A serving robot looks behind itself with a small distance sensor, and this part holds that sensor on the 12 mm plywood shoulder plate; 5 are wanted a year. With the plate's top as zero height and distances taken backward from the robot's middle, the plate ends at 128 and has a cable window from 83.5 to 114.5, the torso skin's upper edge is at 130 and 9 mm down, and the bowl that covers it all leaves room out to 155. The sensor is an 18 × 13 mm board, 1.6 thick, with two holes for 1.7 mm screws 12.7 apart, 4 mm below its middle, and a plug 9.9 × 4.5, centred 3.75 mm above its middle, standing 8 mm out of its back; its front face must be centred at 139, 3 mm down, looking backward and 42 degrees below level, and it weighs next to nothing.

The sensor sits beyond the plate's edge and slightly below its top, so the holder lies on the plate, bridges the cable window and hangs a nose over the edge. The shape is odd, unloaded and needed five times a year, so I print it in PETG.

The foot is 30 wide and 4 thick. Its two screws are 72 mm from the middle, in the solid wood inside the window. The nose's inner face lies 0.3 mm off the plate's edge, which squares the holder as it is put down. The nose ends 6.8 mm below the plate's top, 2 mm clear of the torso skin.

The seat leans 42 degrees from upright and is about 14.5 long for the 13 mm board. Behind it a slot 1 mm larger than the plug is open at the top, so the lead can be plugged in and led away.

Printed top face down, the nose narrows as it grows, so it needs no supports.

The model, in build123d:

```python
"""Rear ranger holder. The plate's top is z = 0, and -y points to the robot's back."""

import math
from build123d import *

SIDES = (1, -1)
UP = (0, 0, 1)
RIGHT = (1, 0, 0)
UNDER = (Align.CENTER, Align.CENTER, Align.MAX)
THIN_SKIN = 1.5
PLY = 12
CLEAR = {2.9: 3.2, 3: 3.4, 3.5: 3.8, 4: 4.5, 5: 5.5, 10: 10.5}
PILOT = {1.7: 1.4, 3.5: 2.8}  # for tapping screws in plastics and thin aluminium
PRINT_PLAY = 0.3
TORSO_W = 286
TORSO_D = 260
TORSO_R = 20
SHOULDER_Z = 1004
SHOULDER_TOP = SHOULDER_Z + PLY
PCB = 1.6
EAR_T = 4
BEHIND_RANGER = (139, 1013, 42)
RANGER, RANGER_HOLES, RANGER_PLUG, RANGER_PLUG_Y = (18, 13), [(s * 6.35, -4) for s in SIDES], (9.9, 4.5, 8), 3.75
HOLDER_W, HOLDER_FOOT_Y, HOLDER_SCREWS = 30, -64, [(s * 9, -72) for s in SIDES]


def at(point, way=UP, x=None):
    return Location(Plane(point, x_dir=x, z_dir=way))


def on_ranger(out, z, tilt):
    """The ranger's place, out toward -y; its z is the line of sight."""
    return at((0, -out, z), (0, -math.cos(math.radians(tilt)), -math.sin(math.radians(tilt))), RIGHT)


def seat_edge(place, z=None):
    """(y, z) on the face that a ranger is screwed to: at the board's lower edge, or at the height z."""
    low, up = (place * Pos(0, -RANGER[1] / 2, -PCB)).position, Plane(place).y_dir
    point = low if z is None else low + up * (z - low.Z) / up.Z
    return point.Y, point.Z


def ranger_ways():
    """What is taken out behind a ranger: the way of its plug and lead, and two pilots."""
    with BuildPart() as ways:
        with Locations((0, RANGER_PLUG_Y)):
            Box(RANGER_PLUG[0] + 1, RANGER_PLUG[1] + 1, 4 * RANGER_PLUG[2], align=UNDER)
        with Locations(*RANGER_HOLES):
            Cylinder(PILOT[1.7] / 2, 7, align=UNDER)
    return ways.part


def ranger_holder(out, z, tilt):
    """It lies on the shoulder plate and reaches over its edge."""
    place, edge = on_ranger(out, z - SHOULDER_TOP, tilt), -SHOULDER_PLATE[1] / 2 - PRINT_PLAY
    with BuildPart() as holder:
        with BuildSketch(Plane.YZ):
            Polygon((HOLDER_FOOT_Y, 0), (HOLDER_FOOT_Y, EAR_T), seat_edge(place, EAR_T), seat_edge(place), (edge, seat_edge(place)[1]), (edge, 0), align=None)
        extrude(amount=HOLDER_W / 2, both=True)
        fillet(holder.edges().filter_by(Axis.Z).group_by(Axis.Y)[-1], 4)
        with Locations(*HOLDER_SCREWS):
            Hole(CLEAR[3.5] / 2)
        with Locations(place):
            add(ranger_ways(), mode=Mode.SUBTRACT)
        with Locations(place * Pos(0, RANGER_PLUG_Y + RANGER_PLUG[1])):  # the plug's way is open at the top
            Box(RANGER_PLUG[0] + 1, 2 * RANGER_PLUG[1], 2 * RANGER_PLUG[2], align=UNDER, mode=Mode.SUBTRACT)
    return holder.part


SHOULDER_PLATE = (TORSO_W - 2 * THIN_SKIN - 1, TORSO_D - 2 * THIN_SKIN - 1, TORSO_R - THIN_SKIN)

result = ranger_holder(*BEHIND_RANGER)
```
